This piece joins the last joint of a robot arm to its tool flange. 1,000 a year, IP54. Heights run from the joint's output face, positive toward the tool.

- Output: Ø37 pilot; six M4 × 10 screws on Ø28, first at 30°; a 3 mm dowel at radius 14, at 180°; wires through a 13 mm bore, whose cable bush has a rim of Ø18 that stands up to +1 mm.
- Turning screw heads on Ø44 reach −3 mm, beside a rim of Ø53.
- A fixed ring of Ø70 has screw heads up to −13 mm. A lip seal 70 × 73 × 2.2 runs on it.
- The arm's fixed shell, Ø75, ends at −20 mm.
- Tool flange: Ø84, seated at +2.5 mm, centred by its Ø66 recess. Six M3 screws on Ø75, first at 45°, reach 6 mm below that seat. The joint must be tight.
- A wire clip takes an M3 screw at x −22, y −6.5.
- Load: 36 N m in twist or bending.

Nearly every interface is round and on one axis, so the piece is turned from 6061-T6 bar, drilled, tapped and anodised.

A 4 mm floor takes the M4 screws and leaves them 6 mm of thread in the joint. At 3 kN each they hold 6 × 3,000 × 0.15 × 0.014 = 38 N m by friction, just above the 36 N m load, and the dowel backs them up.

Inside, the cavity steps from Ø71 to Ø56 to clear both rings of screw heads. The lip seal has a groove of Ø73, and the outside swells in an arc from Ø76 to Ø86, which leaves 2.3 mm of wall outside the groove. A spigot 1.5 mm high centres the flange. Round it, a groove 0.8 mm deep squeezes a 1 mm O-ring by a fifth, inside the screw circle.

CAD program (build123d, mm):

```python
"""Tool housing. z points to the tool; the origin lies on the axis, 127.5 below the joint's output face."""

import math
from dataclasses import dataclass
from functools import cache
from build123d import *

WRIST_TO_FLANGE = 155
SEAM = 0.5  # between links that turn on each other
SLIP = 0.03
EDGE = 0.4  # lead-in chamfers
PITCH = {2: 0.4, 2.5: 0.45, 3: 0.5, 4: 0.7, 5: 0.8, 6: 1, 8: 1.25}
CLEAR = {2: 2.4, 2.5: 2.9, 3: 3.4, 4: 4.5, 5: 5.5, 6: 6.6, 8: 9}
HEAD = {2: 3.8, 2.5: 4.5, 3: 5.5, 4: 7, 5: 8.5, 6: 10}  # ISO 4762
TAP_LEAD = 1.6  # pitches that a bottoming tap runs on past the end of its screw
BOARD = 1.6


@dataclass(eq=False)
class Bolts:
    """A circle of socket screws."""

    m: float
    length: float
    count: int
    circle: float
    start: float = 0

    def spots(self):
        return [polar(self.circle / 2, self.start + 360 * k / self.count) for k in range(self.count)]


@dataclass(eq=False)
class Actuator:
    """One size of joint. Its z runs out of the housing from the seat of the motor case; the leads leave at +x."""

    size: int
    od: float
    bore: float  # free for cables
    flange: float  # of the motor case
    brim: float  # of the flexspline
    race: tuple  # crossed roller bearing: diameter at the rollers, width
    spline: tuple  # circular spline: outside, pitch diameter, width
    boss: tuple  # output flange: pilot diameter, thickness
    link_face: float
    link_wall: float
    link_hole: float
    pocket: float  # of the link, at its floor
    case_d: float
    stator: tuple  # outside, inside, stack, end winding
    rotor_bore: float
    bearing: tuple  # number, bore, outside, width
    tail: tuple  # the same for the bearing on the output tube
    seal_d: float
    brake: tuple  # diameter, length, N m
    post: float  # length of the encoder board's standoffs
    dowel: float
    flange_bolts: Bolts
    spline_bolts: Bolts
    link_bolts: Bolts
    plate_bolts: Bolts
    posts: Bolts
    motor: tuple  # N m, rpm, A rms in each of the three phases
    leads: tuple  # of the motor: wire size, plug, radius of their notch, wires to a phase
    rating: tuple  # rated and peak N m, degrees a second

    def __post_init__(self):
        self.race_front = self.flange + self.brim + self.race[1]
        self.spline_front = self.race_front + 1 + self.spline[2]
        self.output = self.spline_front + self.boss[1]
        self.link_back = self.output + self.link_wall
        self.stack_front = -self.stator[3]
        self.stack_rear = self.stack_front - self.stator[2]
        self.case_rear = self.stack_rear - self.stator[3] - 3
        self.plate_rear = self.case_rear - PLATE
        self.rear_bearing = self.plate_rear + PLATE_FLOOR + SPRING
        self.encoder = self.plate_rear - BRAKE_EAR - self.post
        self.tail_bearing = self.encoder + CODE_GAP + CODE_RING[2] + 0.5
        self.tail_middle, self.shaft_rear = self.tail_bearing + self.tail[3] / 2, self.tail_bearing + self.tail[3] + 0.5
        self.hub_front, self.hub_r = self.shaft_rear + HUB_GRIP, self.tail[2] / 2 + 1.2
        self.output_ring = self.encoder - BOARD - CODE_GAP
        self.tube_d, self.tube_end_d, self.tube_rear = self.tail[1], self.bore + 2, self.output_ring - RING_HUB[1]
        self.journal = self.bearing[1] - 1  # both ends of the rotor shaft
        self.lead_r = (self.stator[0] + self.stator[1]) / 4
        self.dowel_at = (-self.link_bolts.circle / 2, 0)
        self.tie_at = (self.boss[0] / 2 + 3, 0)
        self.spot_face = self.link_bolts.circle + HEAD[self.link_bolts.m] + 1
        self.seat_thread = self.flange_bolts.length - self.race_front + 1.5
        self.seat_depth = self.seat_thread + 4.5
        self.link_thread = round(self.link_bolts.length - self.link_wall + TAP_LEAD * PITCH[self.link_bolts.m], 1)
        self.seal_groove = (self.od + 2 * JOINT_SEAL[0], self.link_face + SEAL_LIP, self.link_face + SEAL_LIP + JOINT_SEAL[1] + 0.3)
        self.case_seal, self.output_seal, self.tube_seal = self.race[0] + 3, self.spline[1] + 1, self.tube_d - 1  # bores of the O-rings
        self.head_room = (self.od + 1, self.race_front + self.flange_bolts.m + 1)
        self.board_r = self.posts.circle / 2 + 4


def polar(r, angle):
    return r * math.cos(math.radians(angle)), r * math.sin(math.radians(angle))


PLATE, PLATE_FLOOR, SPRING, PILOT, BRAKE_EAR = 4, 1.5, 1, 2, 2
CODE_RING = (20, 34.5, 1.1)
READ_HEAD = 0.9
AIR_GAP = 0.5
CODE_GAP = READ_HEAD + AIR_GAP
RING_HUB = (3, 3.9, 0.6)
HUB_GRIP = 4.5
JOINT_SEAL = (1.5, 2.2, 0.3)  # radial size, width, thickness of its lips
SEAL_LIP = 0.8
P_CLIP, TOP_POST = (1, 6, 5), 8  # wall, width, from the screw to the cable; the standoff between a pitch joint's clip and the drive
SMALL = Actuator(
    size=14, od=70, bore=13, flange=2.5, brim=4, race=(54, 12.5), spline=(50, 36, 6), boss=(37, 9),
    link_face=15.5, link_wall=4, link_hole=19, pocket=55, case_d=58, stator=(50, 35, 12, 4), rotor_bore=26,
    bearing=(6704, 20, 27, 4), tail=(6702, 15, 21, 4), seal_d=26, brake=(38, 11, 0.3), post=15, dowel=3,
    flange_bolts=Bolts(3, 25, 8, 64, 22.5), spline_bolts=Bolts(3, 16, 8, 44, 22.5), link_bolts=Bolts(4, 10, 6, 28, 30),
    plate_bolts=Bolts(2, 8, 4, 54, 45), posts=Bolts(3, 6, 3, 46, 60), motor=(0.3, 3600, 2.4), rating=(14, 36, 200),
    leads=("AWG24", "JST PHD", 3.5, 2))


@dataclass(eq=False)
class Module:
    """A two-joint housing. Its axes cross at the origin: the roll joint leaves along +z, the pitch joint along -y."""

    name: str
    actuator: Actuator
    neck: tuple  # radius, distance to the next link, width of the bright ring
    head: tuple  # the same for the pitch joint
    wall: float
    rim: tuple  # the cover's seat: y of its middle, half width, half length, slant
    crown: tuple  # the cover's round face: y, radius; how far its flank draws in
    screws: tuple  # of the cover, in degrees round the rim from the neck
    board: tuple  # the drive: radius, length of its standoffs
    fets: tuple  # pitch of a joint's six MOSFETs, thickness of the cover's rib over them
    clip: float  # bore of the clip that holds the trunk behind the pitch joint

    def __post_init__(self):
        self.neck_face = self.neck[1] - SEAM - self.neck[2]
        self.head_face = self.head[1] - SEAM - self.head[2]
        self.roll = Plane((0, 0, self.neck[1] - self.actuator.link_face), (0, 1, 0), (0, 0, 1)).location
        self.pitch = Plane((0, self.actuator.link_face - self.head[1], 0), (0, 0, -1), (0, -1, 0)).location
        self.seat = Plane((0, self.rim[0], 0), (-1, 0, 0), (0, *polar(1, -self.rim[3])))  # its y points to the neck
        self.lugs = [(polar(self.rim[1] - LUG_INSET, 90 + a)[0], polar(self.rim[2] - LUG_INSET, 90 + a)[1]) for a in self.screws]
        self.fet_row = round(0.6 * self.board[0] - 2.7, 1)
        self.clip_post = self.board[1] - TOP_POST - 2 * P_CLIP[0]
        drive = self.pitch * Pos(0, 0, self.actuator.encoder - 2 * BOARD - self.board[1]) * Rot(180, 0, 0)
        self.ribs = [self.seat.location.inverse() * drive * Pos(BRIDGE_X, side * self.fet_row, RIB_GAP) for side in (1, -1)]


LUG_INSET = 6
BRIDGE_X = -1.4
RIB_GAP = 2.1
WRIST = Module("Wrist", SMALL, (37.5, 108, 8), (38.5, 50, 4), 4, (24, 40, 44, 25), (51, 33, 2.5), (0, 180), (28, 16), (4.2, 3.2), 3.5)
TOOL_R = 43
TOOL_SPLIT = 130
TOOL_ROOM = 66
TOOL_BOLTS = Bolts(3, 25, 6, 75, 45)
TOOL_SINK, TOOL_SHOULDER = 6, 120
TOOL_SEAL, TOOL_GROOVE = (67, 1), (1.5, 0.8)  # bore and cord; width and depth
TRUNK_CLIP = 3  # its bore
TRUNK_CLIP_AT = (-22, -TRUNK_CLIP / 2 - P_CLIP[2])
CUT = Mode.SUBTRACT


def broken(profile, size=EDGE):
    """A closed (radius, z) profile with its square outside corners chamfered."""
    corners = [Vector(*p) for p in profile]
    ring = list(zip(corners[-1:] + corners[:-1], corners, corners[1:] + corners[:1]))
    sense, out = sum(a.cross(b).Z for a, b, _ in ring), []
    for a, b, c in ring:
        into, onward = (b - a).normalized(), (c - b).normalized()
        if into.cross(onward).Z * sense > 0 and abs(into.dot(onward)) < 1e-6:
            cut = min(size, 0.6 * (b - a).length, 0.6 * (c - b).length)
            out += [b - into * cut, b + onward * cut]
        else:
            out.append(b)
    return [(p.X, p.Y) for p in out]


def ring_profile(bore, outside, z0, z1, edge=EDGE):
    corners = [(bore / 2, z0), (outside / 2, z0), (outside / 2, z1), (bore / 2, z1)]
    return broken(corners, edge) if edge else corners


def half_section(profile):
    """The sketch that is revolved about z."""
    with BuildSketch(Plane.XZ) as sketch:
        with BuildLine():
            Polyline(*profile, close=True)
        make_face()
    return sketch.sketch


def turned(profile):
    with BuildPart() as body:
        revolve(half_section(profile), Axis.Z)
    return body.part


def at(spots, z):
    return [Pos(x, y, z) for x, y in spots]


def drill_depth(m, depth, bottoming=False):
    return depth + (1.5 if bottoming else 3) * PITCH[m]


@cache
def tapped(m, depth, bottoming=False):
    """A blind thread below z = 0, and the end of its drilled hole."""
    core, end = (m - PITCH[m]) / 2, -drill_depth(m, depth, bottoming)
    return turned([(0, 0), (m / 2, 0), (m / 2, -depth), (core, -depth), (core, end), (0, end)])


TOOL_SOCKET = Pos(0, 0, WRIST.neck[1] - SMALL.link_face)


def seal_seat(a):
    """The joint seal's groove and the room for the screw heads behind it, as (radius, z)."""
    (groove_d, z0, z1), (room_d, room_z) = a.seal_groove, a.head_room
    return [(room_d / 2, z0), (groove_d / 2, z0), (groove_d / 2, z1), (room_d / 2, z1), (room_d / 2, room_z)]


def tool_housing_profile():
    a, z = SMALL, TOOL_SOCKET.position.Z
    (room_d, room_z), face = a.head_room, z + a.link_face
    clear, spigot = a.spline[0] / 2 + 3, (TOOL_ROOM - SLIP) / 2
    return broken([(a.link_hole / 2, z + a.output), (a.boss[0] / 2, z + a.output), (a.boss[0] / 2, z + a.output - PILOT), (clear, z + a.output - PILOT),
                   (clear, z + room_z), (room_d / 2, z + room_z), (room_d / 2, face),
                   (WRIST.neck[0] + 0.5, face), (TOOL_R, TOOL_SHOULDER), (TOOL_R, TOOL_SPLIT), (spigot, TOOL_SPLIT), (spigot, z + a.link_back),
                   (a.link_hole / 2, z + a.link_back)])


def tool_shoulder_radius():
    rise, run = TOOL_R - WRIST.neck[0] - 0.5, TOOL_SHOULDER - WRIST.neck[1]
    return (rise**2 + run**2) / (2 * rise)


def tool_thread():
    return TOOL_BOLTS.length - (WRIST_TO_FLANGE - TOOL_SINK - TOOL_SPLIT) + 1


start, end = (WRIST.neck[0] + 0.5, WRIST.neck[1]), (TOOL_R, TOOL_SHOULDER)
with BuildPart() as housing:
    revolve(half_section(tool_housing_profile()), Axis.Z)
    with BuildSketch(Plane.XZ):  # the rounded shoulder
        with BuildLine():
            RadiusArc(start, end, -tool_shoulder_radius())
            Line(end, start)
        make_face()
    revolve(axis=Axis.Z)
    revolve(half_section([(r, TOOL_SOCKET.position.Z + z) for r, z in seal_seat(SMALL)[:4]]), Axis.Z, mode=CUT)
    for spots, d in ((SMALL.link_bolts.spots(), CLEAR[SMALL.link_bolts.m]), ([SMALL.dowel_at], SMALL.dowel + SLIP), ([TRUNK_CLIP_AT], 3)):
        with Locations(at(spots, TOOL_SPLIT)):
            Hole(d / 2)
    groove = ring_profile(sum(TOOL_SEAL) - TOOL_GROOVE[0], sum(TOOL_SEAL) + TOOL_GROOVE[0], TOOL_SPLIT - TOOL_GROOVE[1], TOOL_SPLIT, 0)
    revolve(half_section(groove), Axis.Z, mode=CUT)
    with Locations(at(TOOL_BOLTS.spots(), TOOL_SPLIT)):
        add(tapped(TOOL_BOLTS.m, tool_thread()), mode=CUT)

result = housing.part
```
